The column turns ±185° on a robot's base and carries its shoulder. Coordinates in mm start on the floor at the turning axis: x forward, y left, z up.

Below, it sits at z 290 on a reducer with a 400 body and sixteen M12 on a 436 circle. Inside are a 231 gear up to z 392 and a 110 x 12 seal at z 412, round a 90 tube. The gear's motor stands at z 445, 150 out at 144°, with a 110 pilot and four M12 on a 152 square.

The shoulder axis lies across at x 350, z 675. Its reducer (260 body, twelve M16 on 298) bolts to a face at y 20, and a motor with the same pilot and screws as the first to one at y 48. A counterbalance pulls 33 kN at y -255 on a 40 pin at x -440, z 620. A hose holder needs two M6, 26 apart, near (67, -110, 450). Tilting moment: 23,000 N m. Two a year.

The column joins three bodies that lie in different directions: a skirt over the gear, a barrel round the shoulder motor and a tail to the counterbalance. Ductile iron, sand-cast, makes them one piece. No single parting line frees all three, so the mould is a package of cores. Seats and bores are then machined from four sides.

The skirt is 480 mm across, which leaves metal outside the 436 mm screw circle. The tilting moment pulls 4 x 23,000 / (16 x 0.436) = 13 kN on the worst screw, which grips 20 mm of thread.

The barrel is 500 mm across with a 26 mm wall, open to the left for the motor. Its 28 mm floor takes the reducer on one side and the motor on the other, so both share an axis.

The tail is a hollow box with 15 mm walls. It ends in a 100 mm boss with a bore 70 mm deep, because the pin is held at one end only.

The model, in CadQuery:

```python
"""Column."""

import math
import cadquery as cq

A2_OUT, A2_HIGH = 350, 675  # the shoulder axis (A2) from the turning axis (A1) and from the floor
PITCH = {2: 0.4, 2.5: 0.45, 3: 0.5, 4: 0.7, 5: 0.8, 6: 1, 8: 1.25, 10: 1.5, 12: 1.75, 16: 2}  # ISO 261, coarse
TAP_DRILL = {2: 1.6, 2.5: 2.05, 3: 2.5, 4: 3.3, 5: 4.2, 6: 5, 8: 6.8, 10: 8.5, 12: 10.2, 16: 14}
CLEAR = {2: 2.4, 2.5: 2.9, 3: 3.4, 4: 4.5, 5: 5.5, 6: 6.6, 8: 9, 10: 11, 12: 13.5, 16: 17.5, 24: 26}  # ISO 273, medium


def polar(radius, angle):
    return radius * math.cos(math.radians(angle)), radius * math.sin(math.radians(angle))


def hull(circles, start, end):
    """A plate in the side view round circles (x, z, radius), listed in turn."""

    def normal(a, b):
        dx, dy = b[0] - a[0], b[1] - a[1]
        return math.degrees(math.atan2(dy, dx) - math.acos((a[2] - b[2]) / math.hypot(dx, dy)))

    outline = cq.Workplane("XZ").workplane(offset=start)
    for i, (x, y, radius) in enumerate(circles):
        first = normal(circles[i - 1], circles[i])
        sweep = (normal(circles[i], circles[(i + 1) % len(circles)]) - first) % 360
        turn = [polar(radius, first + sweep * k) for k in (0, 0.5, 1)]
        a, b, c = [(x + dx, y + dy) for dx, dy in turn]
        outline = outline.lineTo(*a) if i else outline.moveTo(*a)
        outline = outline.threePointArc(b, c)
    return outline.close().extrude(end - start)


def rod(d, start, end, plane="XY"):
    return cq.Workplane(plane).workplane(offset=start).circle(d / 2).extrude(end - start)


def tapped(size, thread):
    """Drill, thread diameter, thread depth and drill depth of a blind tapped hole, as cboreHole takes them."""
    return TAP_DRILL[size], size, thread, thread + math.ceil(2.5 * PITCH[size])


def section(x, y0, y1, z0, z1, n, mid):
    """The outline across X at x: y0 to y1 wide at height mid, z0 to z1 high. n: 2 an ellipse, 3 full, 6 nearly square."""
    y, half, edges = (y0 + y1) / 2, (y1 - y0) / 2, []
    for high in (z1 - mid, z0 - mid):
        turns = [k * math.pi / 400 for k in range(401)]
        rise = [abs(math.sin(t)) ** (2 / n) if 0 < k < 400 else 0 for k, t in enumerate(turns)]
        fine = [cq.Vector(x, y + half * math.copysign(abs(math.cos(t)) ** (2 / n), math.cos(t)), mid + high * r) for t, r in zip(turns, rise)]
        run = [0]
        for a, b in zip(fine, fine[1:]):
            run.append(run[-1] + (b - a).Length)
        points = [fine[0]]
        for k in range(1, 12):
            s = run[-1] * k / 12
            i = sum(r <= s for r in run) - 1
            points.append(fine[i] + (fine[i + 1] - fine[i]) * ((s - run[i]) / (run[i + 1] - run[i])))
        points.append(fine[-1])
        ways = [cq.Vector(0, 0, way * high).normalized() * (run[-1] / 12) for way in (1, -1)]
        edges.append(cq.Edge.makeSpline(points, tangents=ways, parameters=list(range(13)), scale=False))
    return cq.Wire.assembleEdges(edges)


def rounded(s, depth, how):
    """Rows that close the end s over depth: a "dome", or a barrel about "y"."""
    x, y0, y1, z0, z1, n, mid = s
    y, out = (y0 + y1) / 2, []
    for f in (0.12, 0.2, 0.3, 0.4, 0.5, 0.6, 0.7, 0.8, 0.87, 0.93, 0.97, 0.99, 1):
        fy = f if how == "dome" else 1
        out.append((x + depth * (1 - math.sqrt(1 - f * f)), y + (y0 - y) * fy, y + (y1 - y) * fy, mid + (z0 - mid) * f, mid + (z1 - mid) * f, n, mid))
    return out


def even(rows):
    """Rows at even steps, on curves that pass through the given ones and never overshoot them: a loft through uneven sections bulges."""
    steps = [math.hypot(b[0] - a[0], max(abs(v - u) for u, v in zip(a[1:5], b[1:5]))) for a, b in zip(rows, rows[1:])]
    rates = [[(v - u) / h for u, v in zip(a, b)] for a, b, h in zip(rows, rows[1:], steps)]
    slopes = [rates[0], *([2 * p * q / (p + q) if p * q > 0 else 0 for p, q in zip(a, b)] for a, b in zip(rates, rates[1:])), rates[-1]]
    out, count = [], min(max(round(sum(steps) / 15), 20), 40)
    for i in range(count):
        s, k = i * sum(steps) / (count - 1), 0
        while k < len(steps) - 1 and s > steps[k]:
            s, k = s - steps[k], k + 1
        t, h = s / steps[k], steps[k]
        out.append([(1 + 2 * t) * (1 - t) ** 2 * a + t * (1 - t) ** 2 * h * p + t * t * (3 - 2 * t) * b + t * t * (t - 1) * h * q for a, b, p, q in zip(rows[k], rows[k + 1], slopes[k], slopes[k + 1])])
    return out


def laid(rows, wall, start, end):
    rows = [(*r, (r[3] + r[4]) / 2) for r in rows]

    def slope(k, i):
        before, after = rows[max(k - 1, 0)], rows[min(k + 1, len(rows) - 1)]
        return (after[i] - before[i]) / (after[0] - before[0])

    inner = [(r[0], *(r[i] + wall * math.hypot(1, slope(k, i)) * (1 if i % 2 else -1) for i in range(1, 5)), *r[5:]) for k, r in enumerate(rows)]
    first, last = inner[0], inner[-1]
    head = rounded((first[0] + wall, *first[1:]), start[0] - wall, start[1])
    tip = rounded((last[0] - wall, *last[1:]), wall - end[0], end[1])
    return even([*head, *inner[1:-1], *tip[::-1]])


def body(rows, start, end, wall=0):
    """A smooth solid along X through rows (x, y0, y1, z0, z1, n).
    start, end: (depth, "dome" or "y") closes that end.
    With wall: the room inside."""
    return cq.Workplane(obj=cq.Solid.makeLoft([section(*r) for r in laid(rows, wall, start, end)]))


A1_REDUCER = {"body": 400, "bottom": 50, "case_bolts": (436, 16, 12)}
A2_REDUCER = {"body": 260, "flange": 330, "case_bolts": (298, 12, 16)}
PILOT_HIGH = 5
LARGE_MOTOR = {"square": 190, "pilot": 110, "bolts": 152, "thread": 12}

BASE_TOP = 240
A1_TUBE_D = 90
SKIRT_R, SKIRT_LOW, SKIRT_HIGH = 240, BASE_TOP + A1_REDUCER["bottom"], 385
DECK_UNDER, DECK_TOP, A1_PAD = 412, 435, 445
A1_MODULE, A1_GEAR_TEETH, A1_PINION_TEETH, A1_MOTOR_TURN = 3, 75, 25, 144
A1_MOTOR_FACE = cq.Plane(
    origin=(*polar(A1_MODULE * (A1_GEAR_TEETH + A1_PINION_TEETH) / 2, A1_MOTOR_TURN), A1_PAD),
    xDir=(*polar(1, A1_MOTOR_TURN), 0),
    normal=(0, 0, 1),
)
A1_SEAL_D, A1_SEAL_WIDE = 110, 12  # DIN 3760: closes the gear room round the cable tube
BARREL_R, BARREL_RIGHT, BARREL_FLOOR, BARREL_LEFT, BARREL_WALL = 250, 20, 48, 165, 26
A2_AXIS = cq.Plane(origin=(A2_OUT, 0, A2_HIGH), xDir=(1, 0, 0), normal=(0, 1, 0))
COLUMN_SIDE = [(A2_OUT, A2_HIGH, BARREL_R), (70, 440, 30), (205, 405, 30)]
COLUMN_WEB = [(A2_OUT - 20, A2_HIGH - 30, 180), (88, 452, 16), (215, 430, 16)]  # cored out from the barrel
COLUMN_SHOULDER = [(20, -150, 170, 380, 442, 3), (120, -180, 200, 372, 447, 3), (220, -150, 190, 385, 447, 3), (300, -70, 150, 408, 447, 3), (370, -10, 110, 422, 447, 3)]
COLUMN_TAIL = [(-505, -186, -90, 555, 685, 3.5), (-420, -186, -76, 530, 692, 3.5), (-320, -184, -62, 468, 686, 3.5), (-220, -182, -56, 405, 655, 3.5), (-100, -180, -54, 390, 575, 3.5), (0, -174, -56, 390, 495, 3.5), (80, -160, -62, 392, 445, 3)]
TAIL_WALL, TAIL_WINDOW = 15, (-320, 575, 70)
PIVOT, PIVOT_BOSS_D = (-440, 620), 100  # the counterbalance's rear pin
BALANCE_Y = -255
EYE_WIDE = 40
PIN_D = 40
PIVOT_FACE = cq.Plane(origin=(PIVOT[0], BALANCE_Y + EYE_WIDE / 2 + 0.5, PIVOT[1]), xDir=(1, 0, 0), normal=(0, -1, 0))
PIVOT_DEPTH = 70
GAUGE_LUG = (34, 36, 40)  # a plain block by which A2 is zeroed
HOLDER_SEAT, HOLDER_SEAT_SIZE = cq.Plane(origin=(58, -110, 450), xDir=(1, 0, 0), normal=(0, 0, 1)), (76, 26)  # where the two hoses begin

# outside
wall = hull(COLUMN_SIDE, -BARREL_LEFT, -BARREL_RIGHT - 2).faces(">Y").edges().fillet(22)
skirt = (
    cq.Workplane("XZ")
    .polyline([(0, SKIRT_LOW), (SKIRT_R, SKIRT_LOW), (SKIRT_R, SKIRT_HIGH + 12), (SKIRT_R - 40, DECK_TOP), (0, DECK_TOP)])
    .close()
    .revolve(360, (0, 0, 0), (0, 1, 0))
    .edges(cq.selectors.NearestToPointSelector((0, 0, SKIRT_HIGH + 12)))
    .fillet(50)
    .edges(cq.selectors.NearestToPointSelector((0, 0, DECK_TOP)))
    .fillet(40)
)
motor_pad = cq.Workplane(A1_MOTOR_FACE).rect(LARGE_MOTOR["square"] + 6, LARGE_MOTOR["square"] + 6).extrude(-42).edges("|Z").fillet(22)
holder_pad = cq.Workplane(HOLDER_SEAT).rect(HOLDER_SEAT_SIZE[0] - 2, HOLDER_SEAT_SIZE[1] - 2).extrude(-24).edges("|Z").fillet(8)
gauge_lug = (
    cq.Workplane(A2_AXIS)
    .workplane(offset=BARREL_RIGHT + 6)
    .center(BARREL_R - 12, 0)
    .rect(2 * GAUGE_LUG[0], GAUGE_LUG[2])
    .extrude(GAUGE_LUG[1])
    .edges("|Y")
    .fillet(5)
)
outside = (
    skirt.union(wall)
    .union(rod(A2_REDUCER["flange"] + 6, BARREL_RIGHT, BARREL_RIGHT + 4, A2_AXIS))
    .union(body(COLUMN_SHOULDER, start=(40, "dome"), end=(30, "dome")))
    .union(body(COLUMN_TAIL, start=(65, "y"), end=(40, "dome")))
    .union(rod(PIVOT_BOSS_D, -100, 0, PIVOT_FACE))
    .union(motor_pad)
    .union(holder_pad)
    .union(gauge_lug)
)

# hollows
gear_room = (
    rod(A1_REDUCER["body"] + 6, SKIRT_LOW + 20, DECK_UNDER)
    .faces(">Z")
    .edges()
    .fillet(12)
    .union(rod(A1_REDUCER["body"], SKIRT_LOW - 40, SKIRT_LOW + 20))
)
cup = (
    rod(2 * (BARREL_R - BARREL_WALL), BARREL_FLOOR + 6, BARREL_LEFT + 30, A2_AXIS)
    .faces("<Y")
    .edges()
    .fillet(15)
    .union(rod(350, BARREL_FLOOR, BARREL_FLOOR + 6, A2_AXIS))
)
web = hull(COLUMN_WEB, BARREL_WALL - BARREL_LEFT, -BARREL_FLOOR - 8)
tail = (
    body(COLUMN_TAIL[:6], start=(65, "y"), end=(40, "dome"), wall=TAIL_WALL)
    .cut(rod(PIVOT_BOSS_D - 4, -PIVOT_DEPTH - 10, 0, PIVOT_FACE))
    .cut(cq.Workplane("XY").box(2000, 2000, DECK_TOP + 5, centered=(True, True, False)))
)
window = rod(TAIL_WINDOW[2], 20, 220, cq.Plane(origin=(TAIL_WINDOW[0], 0, TAIL_WINDOW[1]), xDir=(1, 0, 0), normal=(0, -1, 0)))

column = (
    outside.cut(gear_room)
    .cut(cup)
    .cut(web)
    .cut(tail)
    .cut(window)
    .cut(rod(A1_TUBE_D + 10, DECK_UNDER - 5, DECK_TOP + 60))
    .cut(rod(LARGE_MOTOR["pilot"], -50, 30, A1_MOTOR_FACE))
    .cut(rod(LARGE_MOTOR["pilot"], -10, BARREL_FLOOR + 20, A2_AXIS))
    .cut(rod(PIN_D - 8, -PIVOT_DEPTH - 20, 20, PIVOT_FACE))
    .cut(rod(A2_REDUCER["body"], BARREL_RIGHT, BARREL_RIGHT + PILOT_HIGH + 4, A2_AXIS))
    .cut(rod(PIN_D, -PIVOT_DEPTH, 0, PIVOT_FACE))
    .cut(cq.Workplane(HOLDER_SEAT).rect(*HOLDER_SEAT_SIZE).extrude(45).edges("|Z").fillet(9))
    .cut(rod(A1_SEAL_D, DECK_UNDER, DECK_UNDER + A1_SEAL_WIDE))
)

# bolt holes
a1_face = cq.Workplane(cq.Plane(origin=(0, 0, SKIRT_LOW), xDir=(1, 0, 0), normal=(0, 0, -1)))
a2_floor = cq.Workplane(A2_AXIS).workplane(offset=BARREL_FLOOR)
a1_circle, a1_count, a1_size = A1_REDUCER["case_bolts"]
a2_circle, a2_count, a2_size = A2_REDUCER["case_bolts"]
column = (
    column.copyWorkplane(cq.Workplane(HOLDER_SEAT))
    .pushPoints([(-4, 0), (22, 0)])
    .cboreHole(*tapped(6, 14))
    .copyWorkplane(a1_face)
    .polarArray(a1_circle / 2, 180 / a1_count, 360, a1_count)
    .cboreHole(*tapped(a1_size, 24))
    .copyWorkplane(cq.Workplane(A1_MOTOR_FACE))
    .rarray(LARGE_MOTOR["bolts"], LARGE_MOTOR["bolts"], 2, 2)
    .cboreHole(*tapped(LARGE_MOTOR["thread"], 22))
    .copyWorkplane(a2_floor)
    .polarArray(a2_circle / 2, 180 / a2_count, 360, a2_count)
    .hole(CLEAR[a2_size], BARREL_FLOOR - BARREL_RIGHT)
    .copyWorkplane(a2_floor)
    .rarray(LARGE_MOTOR["bolts"], LARGE_MOTOR["bolts"], 2, 2)
    .hole(LARGE_MOTOR["thread"], BARREL_FLOOR - BARREL_RIGHT - PILOT_HIGH - 4)
)

result = column
```
